The magnet body of a motor's holding brake. Springs close the brake; a coil in this body pulls a steel armature back to open it. Heights run from the face that meets the armature toward the rear.

- Armature: a ring 95 mm outside and 44 mm inside, 0.2 mm off the face.
- Coil: a ring 58.2 to 72.8 mm across, between 0.5 and 12, with a 4.5 mm lead neck to the rear at radius 32.5, angle 270°.
- Six springs, 7 mm across and 17.5 mm free, press the armature with 122 N each at 14.2 mm. They sit on an 83 mm circle from 0°, every 60°.
- On the same circle, M4 screws arrive from the armature's side at 90°, 210° and 330°, and from the rear at 45°, 135°, 225° and 315°.
- The housing's wall is at 17. Its boss, 45.9 mm across and 10 high, centres the body.
- A 22 mm shaft passes through.
- Torque 12 N m; 120 °C. 10,000 a year.

The coil's field runs through this body, so it is mild steel, S235, which carries flux well and costs little. It is nearly all round, so it is turned; pockets and holes follow on the mill.

The groove is 58 to 73 mm across and 12 mm deep. That leaves a 5 mm floor, and at its inner edge the flux has 2π × 29 × 5 = 911 mm² to cross. From the rear a 46 mm bore, 10.5 mm deep, fits over the boss with 0.5 mm to spare at its end. In front of it the bore narrows to 30 mm, so the inner pole reaches in past the armature's 44 mm bore. The two face each other from 44 to 58 mm across, which is 7 mm of the pole's 14 mm width.

The spring pockets are 7.4 mm across and 14 mm deep; with the 0.2 mm gap this gives the springs' 14.2 mm. All seven screw holes are tapped M4 right through. A 5 mm hole in the groove's floor passes the lead neck. The body is 95 mm across, like the armature, and zinc plated.

CAD program (FreeCAD, mm):

```python
"""Brake body."""

import FreeCAD as App
import Part
from FreeCAD import Vector
from math import cos, radians, sin

QUARTERS = (0, 90, 180, 270)
LEAD_IN = 0.5
PARTITION_Z = 132
REAR_BEARING_Z = 122
BEARING_BOSS_D = 46
LEAD_ANGLE = 270  # where the coil's lead neck goes through
BRAKE_D = 95
BRAKE_PCD = 83
BRAKE_BODY_BORE = 30
DISC_Z = 106
DISC_T = 4
ARMATURE_T = 4.8
BRAKE_GAP = 0.2
ARMATURE_Z = DISC_Z + DISC_T
POLE_Z = ARMATURE_Z + ARMATURE_T + BRAKE_GAP
BRAKE_COIL = (58, 73, 12)  # groove: inside, outside, depth
SPRING_POCKET = (7.4, 14)
SPRING_ANGLES, SPACER_ANGLES = range(0, 360, 60), (90, 210, 330)
BRAKE_LEAD_AT = (32.5, LEAD_ANGLE)
BRAKE_LEAD_D = 5


def polar(r, angle):
    return r * cos(radians(angle)), r * sin(radians(angle))


def on_circle(pcd, angles):
    return [polar(pcd / 2, a) for a in angles]


DIAGONALS = [a + 45 for a in QUARTERS]


def half_section(points):
    """A closed profile of (diameter, z) points, to be revolved about Z."""
    corners = [Vector(d / 2, 0, z) for d, z in points]
    return Part.Face(Part.makePolygon(corners + corners[:1]))


def ring_section(bore, outside, z0, z1):
    return half_section([(bore, z0), (outside, z0), (outside, z1), (bore, z1)])


def revolve(section):
    return section.revolve(Vector(0, 0, 0), Vector(0, 0, 1), 360)


def cylinders(points, d, height):
    return [Part.makeCylinder(d / 2, height, Vector(x, y, 0)) for x, y in points]


BRAKE_SCREWS = on_circle(BRAKE_PCD, DIAGONALS)


def step_up(d, z, way):
    """The chamfered start of a seat of diameter d at z, which runs on along way."""
    return [(d - 2 * LEAD_IN, z), (d, z + way * LEAD_IN)]


SPACERS = on_circle(BRAKE_PCD, SPACER_ANGLES)
SPRINGS = on_circle(BRAKE_PCD, SPRING_ANGLES)
BRAKE_BODY_L = PARTITION_Z - POLE_Z
BOSS_ROOM = PARTITION_Z - REAR_BEARING_Z + LEAD_IN
BRAKE_BORES = [(BEARING_BOSS_D + 2 * LEAD_IN, BRAKE_BODY_L), (BEARING_BOSS_D, BRAKE_BODY_L - LEAD_IN), (BEARING_BOSS_D, BRAKE_BODY_L - BOSS_ROOM),
               (BRAKE_BODY_BORE, BRAKE_BODY_L - BOSS_ROOM), (BRAKE_BODY_BORE, 0)]


def make_brake_body():
    # pole face at Z0
    body = revolve(half_section([*step_up(BRAKE_D, 0, 1), *step_up(BRAKE_D, BRAKE_BODY_L, -1)[::-1], *BRAKE_BORES]))
    body = body.cut(revolve(ring_section(*BRAKE_COIL[:2], 0, BRAKE_COIL[2])))
    holes = cylinders(SPRINGS, *SPRING_POCKET)
    holes += cylinders(SPACERS + BRAKE_SCREWS, 4, BRAKE_BODY_L)
    holes += cylinders([polar(*BRAKE_LEAD_AT)], BRAKE_LEAD_D, BRAKE_BODY_L)
    return body.cut(holes)


result = make_brake_body()
Part.show(result)
```
